This lamination closes the magnetic path round a stator's twelve teeth and seats the core in its housing. Measured from the motor's axis, angles from the rear:

- Teeth: 10 mm wide, ends flat at radius 51.02, at 90° and every 30°. The ring goes on warm and must grip them.
- Wound bobbins between the teeth reach radius 50.1.
- Housing: aluminium, 115 mm bore. It must centre the core when cold; an adhesive holds it when hot.
- A 2.5 mm clocking pin at radius 55.2, 300°, which the fitter should be able to sight as the core goes in.
- A 3.5 mm tube for leads, parallel to the axis at radius 54.4, 90°.

Peak torque is 18 N m and the field runs at 200 Hz. A core takes 100 sheets of 0.5 mm, so 500,000 a year.

Each tooth's flux splits in two when it enters the ring, so the ring needs at least half a tooth's width, 5 mm. With a bore of 100.6, which just clears the bobbins, and an outside of 115.1, it has 7.25 mm between the teeth.

The outside is 0.1 over the housing's bore, so the core centres itself by shrinkage. Twelve flat seats lie at radius 51, 0.02 inside the teeth's ends, and grip when the ring cools. They are 10.2 wide: the 0.2 of play at the flanks lets the ring drop over all twelve at once.

The tube's hole, 3.6 across, and the pin's notch, 3.2 wide, both lie on a tooth's centreline. There the flux parts to either side, so missing iron costs least. The notch is open to the outside, so the pin stays in sight during assembly.

The sheets are stamped from M400-50A, like any core in such numbers.

The part in build123d (millimetres):

```python
"""Yoke sheet."""

import math
from build123d import *

SHEET = 0.5
STATOR_D = 115
SHRINK = 0.1
STATOR_PIN_AT = (55.2, 300)
PIN_NOTCH_W = 3.2  # in the yoke; it is open, so that the pin can be sighted along it as the core goes in
TUBE_R = (47.6, 54.4)
TUBE_HOLE = 3.6  # through the yoke
TEETH = 12
TOOTH_W = 10
TOOTH_END = 51
YOKE_BORE = 100.6
TOOTH_PLAY = 0.2


def polar(r, angle):
    return r * math.cos(math.radians(angle)), r * math.sin(math.radians(angle))


with BuildPart() as sheet:
    with BuildSketch():
        Circle((STATOR_D + SHRINK) / 2)
        Circle(YOKE_BORE / 2, mode=Mode.SUBTRACT)
        with PolarLocations(TOOTH_END, TEETH):  # seats for the teeth's ends
            Rectangle(TOOTH_W, TOOTH_W + TOOTH_PLAY, align=(Align.MAX, Align.CENTER), mode=Mode.SUBTRACT)
        SlotCenterPoint(polar(STATOR_D / 2, STATOR_PIN_AT[1]), polar(*STATOR_PIN_AT), PIN_NOTCH_W, mode=Mode.SUBTRACT)
        with Locations((0, TUBE_R[1])):
            Circle(TUBE_HOLE / 2, mode=Mode.SUBTRACT)
    extrude(amount=SHEET)

result = sheet.part
```
